- Closes the front or the rear of a transformer case and lets warm air out at its top: at least 250 cm².
- One electrician must be able to take it off with the roof in place.
- Datum: middle of the lower edge of its outer face; x right, z up, in mm.
- It lies on flat flanges, with M6 screws at x = ±330, z = 41, 326 and 611, and at x = ±152, z = 12.5. The upright flanges are 638.5 apart and end at z = 626.
- The roof's underside is at z = 735.5. Its eave comes down to a tip 63.5 in front of the cover, at z = 655.
- Above the flanges, angles on the side walls lean in at 35° from vertical and reach in to x = ±314.7. At z = 627 their front faces are 11 behind the cover's outer face.
- Spray comes at up to 60° from vertical. No 12.5 mm ball may get in.
- The front one carries a label, 152 x 305.
- 4,000 a year, without large dies.

Air has to leave where spray can't enter, so the slots lie behind the eave. The top leans in 35° from a knee at z = 627, which gives the air room between slots and eave. Spray that just clears the eave drops 63.5 / tan 60° = 37 mm on its way in and lands at 618, below the knee.

The leaning part has six rows of eleven slots, 50 x 10 mm: 66 x 4.79 = 316 cm². It is 637 mm wide, and overlaps the angles behind its ends by 3.8 mm. At 122 mm long it stops 8.5 mm under the roof, too narrow a gap for the ball.

It is DC01, turret punched, bent once and powder coated. No flange stiffens its edges, so the sheet is 1.9 mm, about twice as stiff as 1.52. The cover still weighs only 7 kg. A 4 mm hole takes a plug.

CAD program (CadQuery, mm):

```python
"""Cover. Front and rear alike. Origin: the middle of the lower edge of its outer face."""

from math import cos, radians, sin, tan
import cadquery as cq

COVER_T, COVER_R = 1.9, 2.5  # 14 gauge, as no flange stiffens a cover
SCREW_HOLE = 8
SLOT_L, SLOT_W = 50, 10  # all vents
FOOT_H = 76
PAN_SCREW_Z = 88.5
COVER_W = 679
COVER_SCREW_X, COVER_SCREW_ZS, COVER_SILL_SCREW_X = 330, (117, 402, 687), 152
COVER_SCREWS = [(s * COVER_SCREW_X, z) for s in (-1, 1) for z in COVER_SCREW_ZS] + [(s * COVER_SILL_SCREW_X, PAN_SCREW_Z) for s in (-1, 1)]
COVER_HOLE_X, COVER_HOLE_Z = -34, 290  # the rear cover has it too
COVER_HOLE = 4  # under the head of its plug
KNEE_Z, KNEE_RELIEF = 703, 3  # where the cover leans in as the rain deflector
DEFLECTOR_W, DEFLECTOR_ANGLE = 637, 35
DEFLECTOR_L = 122  # it ends 8.5 under the hood
VENT_COUNT, VENT_PITCH, VENT_START = 11, 56.5, 23  # VENT_START: from the knee to the middle of the first row
VENT_ROWS, VENT_ROW_PITCH = 6, 17  # 316 cm2 of outlet in each cover

knee, lean = KNEE_Z - FOOT_H, radians(DEFLECTOR_ANGLE)
inner_knee = knee - COVER_T * tan(lean / 2)
tip_y, tip_z = DEFLECTOR_L * sin(lean), knee + DEFLECTOR_L * cos(lean)

cover = (
    cq.Workplane("YZ")
    .polyline([
        (0, 0),
        (0, knee),
        (tip_y, tip_z),
        (tip_y + COVER_T * cos(lean), tip_z - COVER_T * sin(lean)),
        (COVER_T, inner_knee),
        (COVER_T, 0),
    ])
    .close()
    .extrude(DEFLECTOR_W / 2, both=True)
)
cover = cover.edges(cq.selectors.NearestToPointSelector((0, COVER_T, inner_knee))).fillet(COVER_R)
cover = cover.edges(cq.selectors.NearestToPointSelector((0, 0, knee))).fillet(COVER_R + COVER_T)

cover = cover.union(
    cq.Workplane("XY").box(COVER_W, COVER_T, knee - KNEE_RELIEF, centered=(True, False, False))
)

cover = (
    cover.copyWorkplane(cq.Workplane("XZ"))
    .pushPoints([(x, z - FOOT_H) for x, z in COVER_SCREWS])
    .circle(SCREW_HOLE / 2)
    .cutBlind(-COVER_T)
)
cover = (
    cover.copyWorkplane(cq.Workplane("XZ"))
    .pushPoints([(COVER_HOLE_X, COVER_HOLE_Z - FOOT_H)])
    .circle(COVER_HOLE / 2)
    .cutBlind(-COVER_T)
)

deflector = cq.Plane(origin=(0, 0, knee), xDir=(1, 0, 0), normal=(0, -cos(lean), sin(lean)))
vents = (
    cq.Workplane(deflector)
    .center(0, VENT_START + (VENT_ROWS - 1) * VENT_ROW_PITCH / 2)
    .rarray(VENT_PITCH, VENT_ROW_PITCH, VENT_COUNT, VENT_ROWS)
    .slot2D(SLOT_L, SLOT_W)
    .extrude(2 * COVER_T, both=True)
)

result = cover.cut(vents)
```
